- Brings three motor phases and earth through the wall of a 230 V servo motor: 2.6 A, 7.8 A peak. The cable's plug, designed to suit, is held by two M2 screws.
- Datum: a point on the housing's flat top; x across the motor, y forward.
- Window in the housing: 13.2 x 6.5, corner radius 1.7, centred at (0, -1.2). The wall is 3.7 thick at the window's middle and 4.5 at its ends.
- Tapped M2 holes at (9.4, 5) and (-9.4, -5), for pan heads 4 mm across.
- Rubber gasket underneath, 1.5 mm thick, to be squeezed to 1.2.
- Four crimp contacts: 1.0 mm pin, 1.5 mm barrel, latching over a 1.2 mm wall, pin 4 mm beyond it. The earth pin is 1 mm longer and must mate first.
- Pins must be out of reach of a finger, and the plug must go in one way only.
- Washed down, with the plug screwed on or a rubber cap in its place; about 100 °C inside. 10,000 a year.

Live pins near hot metal call for a stiff, flame-retardant insulator, and its many small pockets call for moulding: PBT with 30 % glass, parted at the underside.

The four pins stand in a row at 3.1 mm pitch, each in a well of its own. The wells are 5.2 mm deep, so the phase pins end 1.2 mm below the rim and the earth pin 0.2 mm. The earth's well is 1.2 mm shorter than the others, which keys the plug. From below, each barrel sits in its own 1.8 mm tunnel.

A collar reaches 4.7 mm below the base, with 0.1 mm clearance a side in the window, and stands between the leads and most of the metal wall. Two corners carry feet 1.2 mm high that stop on the housing, so the screws can't overcrush the gasket. The other two corners hold brass inserts for the plug's screws. Two pockets in the base, 2 mm deep, take out thick plastic. The pins are loose in their holes and the socket's screws stand outside the gasket, so plug and cap must each seal round the 13.5 x 7.5 mm shroud.

The part in FreeCAD (millimetres):

```python
"""Power socket. z = 0 is the underside of its base, 1.2 above the housing's top; x and y are as in the brief."""

import math

import FreeCAD as App
import Part
from FreeCAD import Vector

M2_CLEAR = 2.2
MOULD_DRAFT = 1
INSERT_D = 3  # M2 heat-set inserts
POWER_AT = 69
POWER_BASE, POWER_EARS, POWER_EARS_Y = (25, 18, 3.4), (26.2, 10.6), -2.7
POWER_SHROUD, POWER_PIN_D, POWER_PITCH = (13.5, 7.5, 6.2), 1.1, 3.1
POWER_PINS = [((k - 1.5) * POWER_PITCH, 0) for k in range(4)]  # U, V, W, earth
POWER_WELL, POWER_KEY = (2.3, 5.5), 1.2  # each pin stands in a well of its own; the earth's is shorter, as a key
POWER_PIN_Z = 3.2
POWER_TUNNEL_D = 1.8
POWER_SCREWS, POWER_HEAD_D = [(9.4, 5), (-9.4, -5)], 4.3  # outside the gasket's ring
POWER_INSERTS = [(x, -y) for x, y in POWER_SCREWS]  # for the plug's two M2 screws
POWER_CORING, POWER_CORING_Y = (11, 2.2), 5.9
POWER_WINDOW, POWER_WINDOW_AT, POWER_COLLAR_L = (13.2, 6.5), 70.2, 4.7
SOCKET_FLOOR = 1.4
FOOT_H = 1.2
FOOT_D = 3.6
WINDOW_R = 1.7
PIN_WALL = 1.2
COLLAR_WALL = 0.9


def rounded(size, r, z=0, at=(0, 0)):
    x, y = size[0] / 2 - r, size[1] / 2 - r
    arcs = []
    for k, (cx, cy) in enumerate([(x, y), (-x, y), (-x, -y), (x, -y)]):
        centre = Vector(at[0] + cx, at[1] + cy, z)
        arcs.append(Part.makeCircle(r, centre, Vector(0, 0, 1), 90 * k, 90 * (k + 1)))
    edges = []
    for arc, following in zip(arcs, arcs[1:] + arcs[:1]):
        edges += [arc, Part.makeLine(arc.Vertexes[-1].Point, following.Vertexes[0].Point)]
    return Part.Wire(edges)


def drafted(size, r, z, amount, draft, at=(0, 0)):
    """A rounded rectangle extruded along z, its walls leaning in by the draft."""
    inset = abs(amount) * math.tan(math.radians(draft))
    start = rounded(size, r, z, at)
    end = rounded(less(size, inset), r - inset, z + amount, at)
    return Part.makeLoft([start, end], True, True)


def drafted_plan(amount):
    """The base and its ears, extruded from z = 0."""
    base = drafted(POWER_BASE, 1.3, 0, amount, MOULD_DRAFT)
    ears = drafted(POWER_EARS, 0.5, 0, amount, MOULD_DRAFT, (0, POWER_EARS_Y))
    return base.fuse(ears).removeSplitter()


def corner_notches(places, r, amount):
    """Rounded squares from r inside each place out past the base's corner; they bound the feet."""
    notches = []
    for x, y in places:
        at = (x + (r if x > 0 else -r), y + (r if y > 0 else -r))
        notches.append(drafted((4 * r, 4 * r), r, 0, amount, MOULD_DRAFT, at))
    return notches


def less(size, wall):
    return size[0] - 2 * wall, size[1] - 2 * wall


def screw_holes(places):
    return [Part.makeCylinder(M2_CLEAR / 2, FOOT_H + SOCKET_FLOOR, Vector(x, y, -FOOT_H)) for x, y in places]


height, top, wall = POWER_BASE[2], POWER_BASE[2] + POWER_SHROUD[2], POWER_PIN_Z + PIN_WALL
collar, middle = less(POWER_WINDOW, 0.1), (0, POWER_AT - POWER_WINDOW_AT)

socket = drafted_plan(height)
foot_plan = drafted_plan(-FOOT_H)
for notch in corner_notches(POWER_SCREWS, FOOT_D / 2, -FOOT_H):  # its feet fill two corners
    socket = socket.fuse(foot_plan.common(notch))
socket = socket.fuse(drafted(POWER_SHROUD, 2, height, POWER_SHROUD[2], MOULD_DRAFT))
socket = socket.fuse(drafted(collar, WINDOW_R - 0.1, 0, -POWER_COLLAR_L, 0.6, middle))
socket = socket.removeSplitter()

cuts = []
for (x, y), key in zip(POWER_PINS, (0, 0, 0, POWER_KEY)):
    cuts.append(drafted((POWER_WELL[0], POWER_WELL[1] - key), 0.9, top, wall - top, 0.6, (x, y - key / 2)))
cuts.append(drafted(less(collar, COLLAR_WALL), 0.7, -POWER_COLLAR_L, POWER_COLLAR_L, 0.6, middle))
for y in (-POWER_CORING_Y, POWER_CORING_Y):
    cuts.append(drafted(POWER_CORING, 1, height, SOCKET_FLOOR - height, MOULD_DRAFT, (0, y)))
depth = height - SOCKET_FLOOR
head_inset = depth * math.tan(math.radians(MOULD_DRAFT))
for x, y in POWER_SCREWS:
    cuts.append(Part.makeCone(POWER_HEAD_D / 2 - head_inset, POWER_HEAD_D / 2, depth, Vector(x, y, SOCKET_FLOOR)))
cuts += screw_holes(POWER_SCREWS)
for x, y in POWER_INSERTS:
    cuts.append(Part.makeCylinder(INSERT_D / 2, height, Vector(x, y, 0)))
for x, y in POWER_PINS:
    cuts.append(Part.makeCone(POWER_TUNNEL_D / 2, POWER_TUNNEL_D / 2 - 0.05, POWER_PIN_Z, Vector(x, y, 0)))
    cuts.append(Part.makeCylinder(POWER_PIN_D / 2, wall, Vector(x, y, 0)))
for tool in cuts:
    socket = socket.cut(tool)

result = socket.removeSplitter()
Part.show(result)
```
